Design the soft carrier over the digits of a powered right-hand rehabilitation glove. Datum: the back of the hand by the middle finger's root, X toward the thumb, Y toward the fingertips; mm. All places are on the cloth laid flat, before it rolls down to the thumb.

- Five actuators are fixed on top. Roots and headings toward the thumb: little (-47, -3), -11°; ring (-24.5, -6.5), 0°; middle (2.5, 2), 0°; index (25, -8.5), 11°; thumb (39, -28.5), 42.5°.
- Their soles end 138.6 from the root; little finger and thumb 91. Tip cups overhang beyond.
- Pockets hang underneath, 16.4 wide (thumb 20.4), with flat flanges of 4.8 on each side.
- The rear edge meets a hand panel along (-65, 20), (-36, 15), (-9, 20.5), (16, 17), (39, 11), (68, -19).
- Past a line from (30.5, -11), heading 24.5°, it must roll down 58° to the thumb, round an inner radius of 11 as the hand panel does.
- Digits bend separately; skin contact; 30,000 a year.

Five separate strips would need joining at every web, so I cut all five digits and their webs as one piece. The material is 2 mm foam rubber with a knitted face: it rolls over to the thumb without a dart, and its bare rubber side grips the finger. At this volume one steel-rule die pays, and it cuts the whole outline in a stroke.

Pocket and flanges set the strip width: 16.4 + 2 x 4.8 = 26 mm, and at least 30 mm on the thumb. Each strip ends 0.4 mm past its sole, so the tip cup stays free beyond the cloth. The tips have 8 mm corners.

Ring and middle finger run parallel and close, with only 1 mm between their 26 mm strips. The die can't cut a slit of that width: two rules 0.7 mm thick with their edges 1 mm apart leave 0.3 mm between them, and the sliver of foam jams there. So a single rule parts the two strips, which each gain 0.5 mm on that side, and its cut ends in a punched hole of 3 mm that doesn't start a tear. At the tip, the ring finger's inner corner slants into the cut at 45°; an 8 mm round would meet it at a tangent, and leave a wedge of waste under 1 mm wide for 4 mm. The model shows the cut 0.1 mm wide, only to keep its edges apart. The other finger webs have 1.5 mm radii, and the wide one at the thumb 6.5 mm. On the index's side the thumb's cloth runs out in a rounded peak.

CAD program (FreeCAD, mm):

```python
"""Right backing. All numbers have X toward the thumb; the last step mirrors them, so in the result the thumb lies toward -X and Z points out of the back of the hand."""

import math

import FreeCAD as App
import Part
from FreeCAD import Vector

LENGTHS = {"Long": (20.6, 7), "Short": (19.0, 5)}  # from clip to clip, and the groups of folds
CLIP_D = 15.2
CLOTH = 2.0
STRIP_WIDTH, THUMB_WIDTH, TIP_OVER, TIP_CORNER = 26.0, 30.0, 15.4, 8.0  # the backing ends so far past the last clip, short of the tip's cup
THUMB_PEAK = (-17.0, 12.0, 4.0)  # on the index's side the thumb's cloth runs out in a rounded peak, so far past its end, and widens from there into the web
THENAR_AT, THENAR_HEADING, THENAR_FOLD, THENAR_RADIUS = (30.5, -11.0), 24.5, 58, 11.0  # where the cloth rolls over to the thumb
THENAR_REAR = -56.0
SEAM = [(-36.0, 15.0), (-9.0, 20.5), (16.0, 17.0), (39.0, 11.0)]  # between hand panel and backing
SIDE_SEAM = 26.0  # along the little finger and the thumb, where they leave the hand panel
SLIT_GAP, SLIT_HOLE, SLIT_SLANT = 0.1, 3.0, 6.0  # one rule parts ring finger and middle finger, and the gap only keeps their edges apart in the model; the punched hole at its end; the ring finger's slanted corner at its tip
WEBS = {"little": (-39.6, 36.0, 1.5), "ring": 50.0, "index": (17.0, 37.0, 1.5), "thumb": (40.5, 9.0, 6.5)}  # where the edges of two digits meet, and the radius there
FINGER = dict(length="Long", pocket="Finger", joints={"MCP": (2, 80), "PIP": (4, 95), "DIP": (6, 60)})
DIGITS = {
    "little": dict(root=(-47.0, -3.0), splay=-11, length="Short", pocket="Little", joints={"MCP": (2, 80), "PIP": (4, 95)}),
    "ring": dict(root=(-24.5, -6.5), splay=0, **FINGER),
    "middle": dict(root=(2.5, 2.0), splay=0, **FINGER),
    "index": dict(root=(25.0, -8.5), splay=11, **FINGER),
    "thumb": dict(root=(39.0, -28.5), splay=42.5, length="Short", pocket="Thumb", joints={"MCP": (2, 55), "IP": (4, 75)}),
}


def rounded(points):
    """A face through corners (x, y) or (x, y, radius)."""
    corners = []
    for k, (x, y, *radius) in enumerate(points):
        corner = Vector(x, y, 0)
        if not radius:
            corners.append([corner])
            continue
        r = radius[0]
        before = (Vector(*points[k - 1][:2]) - corner).normalize()
        after = (Vector(*points[(k + 1) % len(points)][:2]) - corner).normalize()
        half = before.getAngle(after) / 2
        inward = (before + after).normalize()
        tangent = r / math.tan(half)
        corners.append([corner + before * tangent, corner + inward * (r / math.sin(half) - r), corner + after * tangent])
    edges = []
    for k, corner in enumerate(corners):
        if len(corner) == 3:
            edges.append(Part.Arc(*corner).toShape())
        edges.append(Part.makeLine(corner[-1], corners[(k + 1) % len(corners)][0]))
    return Part.Face(Part.Wire(edges))


def shift(x, y, z=0):
    return App.Placement(Vector(x, y, z), App.Rotation())


def turn(axis, angle):
    return App.Placement(Vector(0, 0, 0), App.Rotation(axis, angle))


THENAR = shift(*THENAR_AT) * turn(Vector(0, 0, 1), -THENAR_HEADING)
ROLL, ROLL_WIDTH = THENAR * shift(0, THENAR_REAR), math.radians(THENAR_FOLD) * (THENAR_RADIUS + CLOTH / 2)  # the rear end of the line where it begins
EDGE, THUMB_EDGE, REACH = STRIP_WIDTH / 2, THUMB_WIDTH / 2, 300.0


def rolled(out):
    """The move from the flat on to the hand, for cloth that lies so far past the beginning of the roll."""
    share, centre = min(out / ROLL_WIDTH, 1), ROLL * shift(0, 0, -CLOTH - THENAR_RADIUS)
    return centre * turn(Vector(0, 1, 0), THENAR_FOLD * share) * shift(-share * ROLL_WIDTH, 0) * centre.inverse()


def past_roll(out):
    """All of the flat that lies farther than that from the beginning of the roll."""
    return rounded([(out, 0), (REACH, 0), (REACH, REACH), (out, REACH)]).transformed(ROLL.toMatrix())


def draped(outline):
    """Cloth that is cut flat to that outline and lies over the back of the hand, its face at z = 0."""
    pattern, sections = rounded(outline), []
    for out in (ROLL_WIDTH * k / 20 for k in range(21)):
        line = Part.makeLine(ROLL.multVec(Vector(out, 0, 0)), ROLL.multVec(Vector(out, REACH, 0)))
        along = [ROLL.inverse().multVec(v.Point).y for v in line.common(pattern).Vertexes]
        rear, front = min(along), max(along)
        place = rolled(out) * ROLL
        corners = [(rear, -CLOTH), (front, -CLOTH), (front, 0), (rear, 0), (rear, -CLOTH)]
        sections.append(Part.makePolygon([place.multVec(Vector(out, y, z)) for y, z in corners]))
    down = Vector(0, 0, -CLOTH)
    hand = pattern.cut(past_roll(0)).extrude(down)
    roll = Part.makeLoft(sections, True)
    thumb = pattern.common(past_roll(ROLL_WIDTH)).extrude(down).transformed(rolled(ROLL_WIDTH).toMatrix())
    return hand.fuse(roll).fuse(thumb).removeSplitter()


ON_CLOTH = {name: shift(*digit["root"]) * turn(Vector(0, 0, 1), -digit["splay"]) for name, digit in DIGITS.items()}


def on(name, across, along, *radius):
    """A corner on a digit, in the flat."""
    point = ON_CLOTH[name].multVec(Vector(across, along, 0))
    return (point.x, point.y, *radius)


def last_clip(length):
    pitch, groups = LENGTHS[length]
    return (groups - 1) * pitch


def cloth_tip(name):
    end, (across, past, radius) = last_clip(DIGITS[name]["length"]) + TIP_OVER, THUMB_PEAK
    if name == "thumb":
        return [on(name, across, end + past, radius), on(name, -CLIP_D / 2, end, radius), on(name, THUMB_EDGE, end, TIP_CORNER)]
    return [on(name, side * EDGE, end, TIP_CORNER) for side in (-1, 1)]


FULL_SEAM = [on("little", -EDGE, SIDE_SEAM), *SEAM, on("thumb", THUMB_EDGE, SIDE_SEAM)]
SLIT = [(DIGITS["ring"]["root"][0] + DIGITS["middle"]["root"][0] + side * SLIT_GAP) / 2 for side in (-1, 1)]  # midway between ring finger and middle finger


def slit_edge():
    """From the ring finger's tip down the cut, round the punched hole and up to the middle finger's tip."""
    (left, right), front, rear = SLIT, WEBS["ring"], WEBS["ring"] - SLIT_HOLE
    middle, half, radius = sum(SLIT) / 2, SLIT_HOLE / 2, SLIT_HOLE / 2 - SLIT_GAP
    ring_end, middle_end = cloth_tip("ring")[1][1], cloth_tip("middle")[0][1]
    hole = [(middle - half, front, radius), (middle - half, rear, radius), (middle + half, rear, radius), (middle + half, front, radius)]
    return [(left - SLIT_SLANT, ring_end, TIP_CORNER), (left, ring_end - SLIT_SLANT), (left, front), *hole, (right, front), (right, middle_end, TIP_CORNER)]


BACKING = [FULL_SEAM[0], *cloth_tip("little"), WEBS["little"], cloth_tip("ring")[0], *slit_edge(), cloth_tip("middle")[1], WEBS["index"],
           *cloth_tip("index"), WEBS["thumb"], *cloth_tip("thumb"), *FULL_SEAM[:0:-1]][::-1]


def make_left_backing():
    """One piece over all five digits and the webs between them."""
    return draped(BACKING)


left = make_left_backing()

result = left.mirror(Vector(0, 0, 0), Vector(1, 0, 0))
Part.show(result)
```
